- Joins two wheels and their driving gear in the boot of a toy robot.
- 100,000 a year, two per robot.
- Positions are from the boot's middle. The wheels' inner faces stand at 24.5 mm on both sides, and each has a blind hole 5.8 mm deep that should set how far it goes on.
- Plastic bushes carry the axle from 10.7 to 24.35 mm on both sides. They are slid on over its ends, before the wheels. Their bore is 3.2 mm at the inner end and widens to 3.5 mm at the outer.
- The gear is 4.8 mm long and starts at +5.6 mm. It is pushed on from the plus end and needs a definite stop. Gear and wheel bores will be made to suit.
- The tip of another gear passes 2.6 mm from the axis between +2.6 and +5.0 mm.
- Torque up to 0.18 N m when a wheel is held; a child may press on one wheel with 30 N.

Bushes of 3.2 mm call for a 3 mm axle. It is 60.6 mm long, so each end bottoms in its wheel and sets the track without a gauge.

The gear must pass the plus end, which is knurled for a wheel. I give it a larger seat, 3.6 mm across, and behind that a collar 1.2 mm wide as its stop. The collar is 4.4 mm across: its 2.2 mm radius leaves 0.4 mm to the passing gear.

At this volume the axle is headed from wire. Seat and collar are upset from the 3 mm stock, with hardly any waste, and the places for gear and wheels are knurled so that plastic bores grip. The wheels' knurls measure at most 3.1 mm across when plated, so that the 3.2 mm bushes pass over them. Both ends are chamfered, and the axle is nickel plated.

The full 0.18 N m through one end gives 180 / 5.3 = 34 MPa in torsion. Thirty newtons on a wheel, 17.3 mm out from the narrow end of its bush, bend it with 519 / 2.65 = 196 MPa at most. Headed steel bears both.

The model, in CadQuery:

```python
"""Drive axle."""

import cadquery as cq

LEAD_IN = 0.3

WHEEL_X = 24.5
AXLE_D = 3
WHEEL_BORE, GEAR_SEAT_D, COLLAR_D, COLLAR_LONG = 5.8, 3.6, 4.4, 1.2  # the axle bottoms in the wheels; the gear passes their knurl and stops on a collar
GEAR_W = -3.4
GEAR_STEP = 3
GEAR_LONG = 5.8
AXLE_GEAR_W = GEAR_W + 3 * GEAR_STEP


def axle_profile():
    """(radius, w): two chamfered ends, the collar and the gear's seat."""
    r, seat, end, top = AXLE_D / 2, GEAR_SEAT_D / 2, WHEEL_X + WHEEL_BORE, AXLE_GEAR_W + GEAR_LONG - 1.2
    collar = [(r, AXLE_GEAR_W - COLLAR_LONG), (COLLAR_D / 2, AXLE_GEAR_W - COLLAR_LONG), (COLLAR_D / 2, AXLE_GEAR_W), (seat, AXLE_GEAR_W)]
    return [(r - LEAD_IN, -end), (r, LEAD_IN - end), *collar, (seat, top - 0.5), (r, top), (r, end - LEAD_IN), (r - LEAD_IN, end)]


profile = axle_profile()
axle = (
    cq.Workplane("XZ")
    .polyline([(0, profile[0][1]), *profile, (0, profile[-1][1])])
    .close()
    .revolve(360, (0, 0), (0, 1))
)

result = axle
```
